We need the adjusting screw for a locking clamp, turned by thumb and finger with no load on it. It runs in an M10 × 1.5 bush, 13 mm long, at the end of the handle. Taking the bush's rear face as the datum, the screw's front end must be adjustable from 13.5 mm to 51 mm ahead of it. The screw goes in from the rear.

Once the clamp locks, a hardened steel heel, 5 mm wide and rounded to 7.5 mm radius, pushes on the middle of the front end with 5.9 kN along the axis. It also turns on that end while loaded. The setting mustn't creep. The handle's socket is 16.5 mm across, and hands will be oily or gloved. Yearly quantity: 50,000.

The heel's contact will bruise the front end in time. I therefore finish it as a flat dog point, 7 mm across and 2.5 mm long, smaller than the thread's root, so a spread edge can still back out through the bush. The mean stress over its section is 5,900 / 38.5, or 153 MPa. The rounded heel bears on a line only 5 mm long, though, and there the pressure peaks at √(5,900 × 115,000 / (π × 5 × 7.5)), or about 2,400 MPa. Steel of 38 HRC begins to yield at some 1,900 MPa, so the bruise starts with the first lockings at full load.

The screw is cold headed from 23MnB4, with thread and knurl rolled, and hardened to 38 HRC. It is 54.5 mm long under the knob, which leaves 3.5 mm behind the bush at the innermost setting. At the outermost, about 9.5 mm of full thread is still engaged. The lead angle is 3°, so it holds without a lock nut.

The knob is 17.5 mm across, a little over the socket, so that fingers can reach its rim. That is also just under twice the 8.9 mm blank, which heading can fill in two blows. A diamond knurl gives grip with oily hands.

CAD program (CadQuery, mm):

```python
"""Screw. Z runs from its flat front end, at 0, back to the knob; the bush's rear face is not the origin here."""

import cadquery as cq

THREAD_D, PITCH = 10, 1.5
TIP_D, TIP_LENGTH = 7, 2.5
NECK_D, NECK_LENGTH = 8.9, 2  # the blank leaves room in the thread for the plating
SCREW_LENGTH, KNOB_D, KNOB_LENGTH, KNOB_EDGE = 54.5, 17.5, 8.5, 1.5
KNURL_TEETH, KNURL_ANGLE, KNURL_GROOVE = 26, 30, 0.6

r, end = TIP_D / 2, SCREW_LENGTH + KNOB_LENGTH
screw = (
    cq.Workplane("XZ")
    .polyline([
        (0, 0), (r, 0), (r, TIP_LENGTH), (THREAD_D / 2, TIP_LENGTH + PITCH), (THREAD_D / 2, SCREW_LENGTH - NECK_LENGTH),
        (NECK_D / 2, SCREW_LENGTH - NECK_LENGTH), (NECK_D / 2, SCREW_LENGTH),
        (KNOB_D / 2, SCREW_LENGTH), (KNOB_D / 2, end), (0, end),
    ])
    .close()
    .revolve(360, (0, 0), (0, 1))
    .edges(cq.selectors.RadiusNthSelector(-1))
    .fillet(KNOB_EDGE)
)

for hand in (1, -1):
    groove = (
        cq.Workplane("XY")
        .box(KNURL_GROOVE, KNURL_GROOVE, KNOB_LENGTH)
        .rotate((0, 0, 0), (0, 0, 1), 45)
        .rotate((0, 0, 0), (1, 0, 0), hand * KNURL_ANGLE)
        .val()
    )
    grooves = (
        cq.Workplane("XY", origin=(0, 0, SCREW_LENGTH + KNOB_LENGTH / 2))
        .polarArray(KNOB_D / 2, 0, 360, KNURL_TEETH)
        .eachpoint(lambda loc: groove.moved(loc), useLocalCoordinates=True)
    )
    screw = screw.cut(grooves)

result = screw
```
